- Two of these clamp a stainless brake star on a wrist motor's shaft, one on each face. They turn with the shaft and let the star slip.
- Together they must hold at least 0.2 N m, and slip below 0.53 N m to spare the gear.
- Hub: 19.95 mm in diameter, with two flats 18.4 mm apart.
- Star: 0.8 mm thick, bore 20.1 mm, flat out to a diameter of 28 mm.
- Along the hub, 7.2 mm lies between the spring's seat and the circlip. It holds the spring, both washers and the star.
- The spring gives 60 N at a height of 4.8 mm.
- Assembled and run without any oil, for the life of the arm.
- Needed: 36,000 a year.

Phosphor bronze runs dry on stainless steel without seizing, and doesn't rust. A flat ring in this number is blanked from strip in one stroke of a compound die, which keeps bore and rim true to each other, and then tumbled. Last it is degreased and dried: with the die's oil still on it, friction could fall to 0.1, and the brake would slip at 2 × 60 × 0.1 × 0.012 = 0.14 N m, too little to hold.

The washer is 28 mm across, so it uses the star's whole flat. With 60 N on a mean radius of 12 mm and a friction of 0.2 to 0.35, the two faces slip at 2 × 60 × 0.2 × 0.012 = 0.29 N m up to 0.50 N m, inside the limits. The pressure is only 0.2 MPa, so wear should be slow.

The bore is 20.16 mm with flats 18.56 mm apart. It slides along the hub with 0.08 mm a side at the flats, yet can't turn on it. The stack leaves 7.2 − 4.8 − 0.8 = 1.6 mm for two washers, so each is 0.8 mm thick.

CAD program (CadQuery, mm):

```python
"""Small friction washer."""

import cadquery as cq

FRICTION_T = 0.8
HUB_FLAT = 0.8


class Small:
    # brake, encoders and board
    star_seat_r, friction_r = 10, 14


s = Small

seat = (
    cq.Workplane("XY")
    .circle(s.star_seat_r + 0.08)
    .extrude(FRICTION_T)
    .intersect(
        cq.Workplane("XY")
        .rect(2 * (s.star_seat_r - HUB_FLAT + 0.08), 2 * s.friction_r)
        .extrude(FRICTION_T)
    )
)

result = cq.Workplane("XY").circle(s.friction_r).extrude(FRICTION_T).cut(seat)
```
